Wet or gloved hands push the stop grip of a robotic mower, and should feel where it is and not slip. Design the soft pad on top of it.

Datum: X forward from the rear axle, Z up from the ground, Y from the middle, mm. The grip's seat starts at X 241, Z 287, rises to a flat at Z 293 from X 245 to 283, and then falls steeply to X 295, Z 271. Its corners at X 245 and 283 are rounded by 4 and 12. A ledge lies at each end: at Z 287 back to the grip's rear edge at about X 237, and at Z 271 forward to its front edge at about X 302. The grip is about 28 wide at the flat. At the rear ledge it is about 32 wide, with corners rounded by about 6.5 in plan. Its plastic wall is 2.5 thick and hollow below, with two 5 mm holes in the middle at X 252 and 270.

A push takes about 20 N, often more. The pad must stay on when fingers pick at its edge, and it should be replaceable without tools. It lies in full sun and rain. We make 4,000 mowers a year with one pad each.

The hand lands on the top and on the front slope, so the pad covers both in one piece. It is about 4 mm thick and reaches Z 297. From X 237 to 299.5 it follows the seat, and its rounded upper edges are safe to strike. Its sides lean in and stand out by less than 1 mm at the flat, so there is little to pick at there. The two upright rear corners are rounded by 6.5 mm, like the grip's below them. Square ones would overhang by about 2 mm, where a finger can lift them.

EPDM resists sun and rain and stays soft in the cold. At this size a simple compression mould is enough.

Two studs of 5 mm fill the holes. Below the 2.5 mm wall each has two barbs that stand out by 0.6 mm and taper toward the tip. They squeeze through by hand and spring out behind the wall, so there is no glue, and a worn pad pulls off. The barbs are only 3 mm wide, which lets them strip out of the mould.

The part in FreeCAD (millimetres):

```python
"""Grip pad."""

import math
import FreeCAD as App
import Part
from FreeCAD import Vector

FAR = 700  # beyond the mower, for cutters
GRIP_TOP = 293
GRIP_SEAT = [(228, 287, 0), (241, 287, 0), (245, GRIP_TOP, 4), (283, GRIP_TOP, 12), (295, 271, 0), (320, 271, 0)]  # under its rubber pad
GRIP_PAD = [(237, 287, 0), (242, GRIP_TOP + 4, 7), (285, GRIP_TOP + 4, 16), (299.5, 271, 0)]
PAD_CORNER = 6.5  # of the two upright rear corners, like the grip's below them


def outline(points):
    """A closed outline through (u, v) or (u, v, corner radius)."""
    corners = [Vector(p[0], p[1], 0) for p in points]
    marks = []
    for k, p in enumerate(corners):
        radius = points[k][2] if len(points[k]) > 2 else 0
        if not radius:
            marks.append((p,))
            continue
        come = (p - corners[k - 1]).normalize()
        go = (corners[(k + 1) % len(corners)] - p).normalize()
        bend = come.getAngle(go)
        back = radius * math.tan(bend / 2)
        middle = p + (go - come).normalize() * (radius / math.cos(bend / 2) - radius)
        marks.append((p - come * back, middle, p + go * back))
    edges = []
    for mark, nxt in zip(marks, marks[1:] + marks[:1]):
        if len(mark) == 3:
            edges.append(Part.Arc(*mark).toShape())
        if (mark[-1] - nxt[0]).Length > 1e-4:
            edges.append(Part.LineSegment(mark[-1], nxt[0]).toShape())
    return Part.Wire(edges)


def prism(points, z0=-FAR, z1=FAR):
    """A plan outline from z0 to z1."""
    face = Part.Face(outline(points))
    return face.translated(Vector(0, 0, z0)).extrude(Vector(0, 0, z1 - z0))


def side_prism(points, y0=-FAR, y1=FAR):
    """An (x, z) outline from y0 to y1."""
    return prism(points, -y1, -y0).rotated(Vector(0, 0, 0), Vector(1, 0, 0), 90)


def front_prism(points, x0=-FAR, x1=FAR):
    """A (y, z) outline from x0 to x1."""
    turn = App.Rotation(Vector(1, 1, 1), 120)
    return prism(points, x0, x1).transformed(App.Placement(Vector(0, 0, 0), turn).toMatrix())


GRIP_STUDS = [(252, 0), (270, 0)]
STUD_D = 5


def stud(x, y, z, grip_length):
    """A rubber stud with two barbs that hangs from z."""
    r, end = STUD_D / 2, z - grip_length
    barbs = Part.makeCone(r - 1, r + 0.6, 3, Vector(0, 0, end - 3))
    barbs = barbs.common(Part.makeBox(18, 1.2 * r, 10, Vector(-9, -0.6 * r, end - 5)))
    shank = Part.makeCylinder(r, z + 1 - (end - 2), Vector(0, 0, end - 2))
    tip = Part.makeCone(r - 0.8, r, 1.5, Vector(0, 0, end - 3.5))
    return shank.fuse(tip).fuse(barbs).removeSplitter().translated(Vector(x, y, 0))


pad = side_prism(GRIP_PAD + GRIP_SEAT[4:0:-1], -20, 20)
pad = pad.common(front_prism([(-17, 265), (17, 265), (14.3, GRIP_TOP + 4.5, 3), (-14.3, GRIP_TOP + 4.5, 3)]))
(x0, z0, _), (x1, z1, _) = GRIP_PAD[:2]
rear = App.Placement(Vector(x0, 0, z0), App.Rotation(Vector(0, 0, 1), Vector(x1 - x0, 0, z1 - z0)))  # the rounding runs up along the sloping rear face
corners = prism([(-0.1, -15.3, PAD_CORNER), (70, -18), (70, 18), (-0.1, 15.3, PAD_CORNER)])
pad = pad.common(corners.transformed(rear.toMatrix()))

result = pad.multiFuse([stud(x, y, GRIP_TOP, 2.5) for x, y in GRIP_STUDS]).removeSplitter()
Part.show(result)
```
